A 3 mm rubber skirt, 320 long, closes the gap between a street sweeper's brush chamber and the road. This part presses the skirt's upper edge against the chamber wall. Two M5 screws, 200 apart, pass through both at 57 above the road, and the wall ends at 46. A moving arm beside the wall comes down to 73 above the road. Stones strike the skirt, water and grit are constant, and fitters handle the part when they renew the rubber. Two serve each robot, 400 a year.

Rubber held only under two screw heads would gape between them and tear at its holes. A flat bar spreads the clamping over the skirt's full 320 length. I cut it from 3 mm S235, which is stiff enough for the 200 between the screws and the 60 beyond each.

The bar is 22 high with its holes in the middle. Its lower edge lies level with the wall's, so the rubber is held to the last millimetre and bends freely below. The upper edge comes to 68, which leaves 5 under the moving arm.

The holes are 5.5 for M5, and the corners are rounded by 3. Since hands meet the part, its cut edges are broken by 0.3 before powder coating.

CAD program (build123d, mm):

```python
"""Side strip. x runs along it, z = 0 is the row of holes, 57 above the road, and the face at y = 0 lies on the rubber."""

from build123d import *

SIDES = (1, -1)
PX = (1, 0, 0)
PY = (0, 1, 0)
PZ = (0, 0, 1)
DOWN = (Align.CENTER, Align.CENTER, Align.MAX)
CUT = Mode.SUBTRACT
CLEAR = {3: 3.4, 4: 4.5, 5: 5.5, 6: 6.6, 8: 9, 10: 11, 12: 13}  # ISO 273 clearance holes
PLATE = 3
SHEET = 2


def spot(point, normal=PZ):
    """The place of a screw or a round part: its z points along normal, out of the work."""
    return Plane(point, x_dir=PX if abs(Vector(normal).X) < 1e-6 else Vector(PY).cross(Vector(normal)), z_dir=normal).location


def spots(normal, points):
    return [spot(point, normal) for point in points]


def deeper(places, depth):
    return [place * Pos(0, 0, -depth) for place in places]


def outline(points):
    """A face through points (u, v); a third number rounds that corner, or chamfers it if negative."""
    face = Face(Wire.make_polygon([point[:2] for point in points]))
    for u, v, size in (point for point in points if len(point) > 2 and point[2]):
        corner = [face.vertices().sort_by_distance((u, v, 0))[0]]
        face = face.fillet_2d(size, corner) if size > 0 else face.chamfer_2d(-size, -size, corner)
    return face if face.normal_at().Z > 0 else -face


def window(u0, u1, v0, v1, radius=0):
    return outline([(u0, v0, radius), (u1, v0, radius), (u1, v1, radius), (u0, v1, radius)])


def drill(diameter, places, depth, ahead=0):
    with Locations(*deeper(places, -ahead)):
        Cylinder(diameter / 2, depth + ahead, align=DOWN, mode=CUT)


CHAMBER_X = 306
CHAMBER_LOW = 46
RUBBER = 3
SKIRT_TOP = CHAMBER_LOW + 22
SKIRT_Y = 813
SKIRT_L = 320
SKIRT_X = (CHAMBER_X + PLATE, CHAMBER_X + PLATE + SHEET)  # outer faces that carry the skirts: the right wall, and the hatch that closes the left wall
SKIRT_SCREWS = [spot((s * (x + RUBBER + PLATE), y, SKIRT_TOP - 11), (s, 0, 0)) for s, x in zip(SIDES, SKIRT_X) for y in (SKIRT_Y - 100, SKIRT_Y + 100)]


def spacing(screws):
    """The places of a row of screws, from its middle."""
    return [(at.position - screws[0].position).length - (screws[-1].position - screws[0].position).length / 2 for at in screws]


length = SKIRT_L
low = -11
high = 11
thickness = PLATE
holes = spacing(SKIRT_SCREWS[:2])

with BuildPart() as piece:
    extrude(Plane.XZ * window(-length / 2, length / 2, low, high, 3), amount=thickness)
    drill(CLEAR[5], spots(PY, [(x, 0, 0) for x in holes]), thickness)

result = piece.part
```
